At the shoulder of a treatment arm, a cover closes over each of the two side plates. Measure from the arm's mid-plane, the column's axis and the top edge of the cover below. That edge has a 3 mm wall and spans 106 mm forward and back; it lies between 72 and 95 mm from the mid-plane and follows a radius of 128 mm about the column's axis. The side plate is 10 mm thick from 72 mm outward and reaches 106 mm up. Its outline runs 22 mm outside five points: 34 mm behind and 34 forward, both 32 below the edge; 28 forward and 12 up; 23 behind and 84 up; and 34 behind and 54 up. Pin caps, Ø30, stand out to 87 mm; their centres are 23 mm behind and 84 up, 24 forward and 12 up, and 13 behind and 22 up. The moving link's cover comes to 70 mm. Hands and disinfectant touch the outside. 200 a year serve both sides.

The cover continues the edge below it straight up for 46 mm and closes as a half ellipse, 138 mm high in all. Inside, it clears the plate's top by 27 mm. It stays between 72 and 95 mm from the mid-plane, so the moving link keeps 2 mm. With 3 mm walls, 5 mm remain over the pin caps.

The side plate has to enter through the inner wall. The opening follows the plate's outline with 1.5 mm of play, joined with its mirror image, so one part fits left and right.

Over the crown, the outer edge is rounded to 11 mm. From the foot to about 80 mm up, in front and behind, the 128 mm radius cuts this rounding away and leaves blunt edges, 138° along the face and nowhere under 132°. Rounding them to 1 mm takes off less than 0.1 mm, so they are sanded to that before painting. At the full 106 mm, the edge beside the link would be as sharp as 56° over its lowest 51 mm, where hands can reach it. The cover therefore spans 105 mm forward and back, which leaves room inside the 128 mm radius to round this edge to 1 mm all along. The cover below has the same sharp edge over the 14 mm above its deck. Its designer is asked for the same 105 mm, rounding and sanding there; without them its corner would stand out by 1.8 mm at the joint. Inside a 26 mm rim the face is sunk by 1.2 mm, which leaves 1.8 mm of wall there. A hollow form with a wall on both sides would need a complicated mould; sintered nylon makes it without one. It is smoothed, painted and glued to the cover below.

The part in CadQuery (millimetres):

```python
"""Turret arch. x runs forward from the column's axis, y is the height over the floor, and z the distance from the arm's mid-plane.
The cover below is drawn with it and cut off at its top edge, y = 1046."""

import math
import cadquery as cq

SLEEVE_D = 256
WALL = 3
HOUSING_TOP = 968
DECK_T = 10
FRICTION_T = 3
SPINDLE_FLANGE_T = 11
SHOULDER_Z = HOUSING_TOP + DECK_T + FRICTION_T + SPINDLE_FLANGE_T
CHEEK_IN = 72
CHEEK_R = 22
SHOULDER_PIVOT = (-23, 1130)
UPPER_SPREAD = (86, 123)
TURRET_W = 95
ARCH_ROOT, ARCH_Z, ARCH_U, ARCH_H, ARCH_EDGE = 1046, 1092, 105, 92, 11
LINK_EDGE = 1  # rounding beside the link; with ARCH_U at 105 it lies whole inside the sleeve's radius
ARCH_RIM, ARCH_SINK = 26, 1.2
CHEEK_FOOT = 34


def polar(length, angle):
    return cq.Vector(length * math.cos(math.radians(angle)), length * math.sin(math.radians(angle)))


PIVOT_A = cq.Vector(*SHOULDER_PIVOT)
PIVOT_B = PIVOT_A - polar(*UPPER_SPREAD)


def arch_outline(z, inset):
    """Half an ellipse on straight legs, standing on the arch's root."""
    u, h = ARCH_U - inset, ARCH_H - inset
    return (
        cq.Workplane("XY", origin=(0, 0, z))
        .moveTo(u, ARCH_ROOT)
        .lineTo(u, ARCH_Z)
        .ellipseArc(u, h, 0, 180)
        .lineTo(-u, ARCH_ROOT)
        .close()
    )


def shoulder_outline(z, grow=0):
    """The outline that runs round the shoulder's points at a distance."""
    foot = SHOULDER_Z + CHEEK_R
    points = [
        (-CHEEK_FOOT, foot),
        (CHEEK_FOOT, foot),
        (PIVOT_B.x + 4, PIVOT_B.y),
        (PIVOT_A.x, PIVOT_A.y),
        (-CHEEK_FOOT, PIVOT_A.y - 30),
    ]
    return cq.Workplane("XY", origin=(0, 0, z)).polyline(points).close().offset2D(CHEEK_R + grow, "arc")


def turret_body(inset):
    """The arched cheek, trimmed to the sleeve's round."""
    r = SLEEVE_D / 2 - inset
    body = (
        arch_outline(CHEEK_IN + inset, inset)
        .extrude(TURRET_W - CHEEK_IN - 2 * inset)
        .faces(">Z").edges("not <Y").fillet(ARCH_EDGE - inset)
    )
    if not inset:
        body = body.faces("<Z").edges("not <Y").fillet(LINK_EDGE)
    sleeve = cq.Workplane("XZ", origin=(0, ARCH_ROOT, 0)).circle(r).extrude(-2 * ARCH_H)
    return body.intersect(sleeve)


# the sunk face inside the arch's rim
sunk_face = arch_outline(TURRET_W, ARCH_RIM).extrude(-ARCH_SINK)

shoulder = (
    shoulder_outline(CHEEK_IN - 1, 1.5)
    .extrude(TURRET_W - WALL - CHEEK_IN)
    .mirror("YZ", union=True)
)

result = turret_body(0).cut(turret_body(WALL)).cut(sunk_face).cut(shoulder)
```
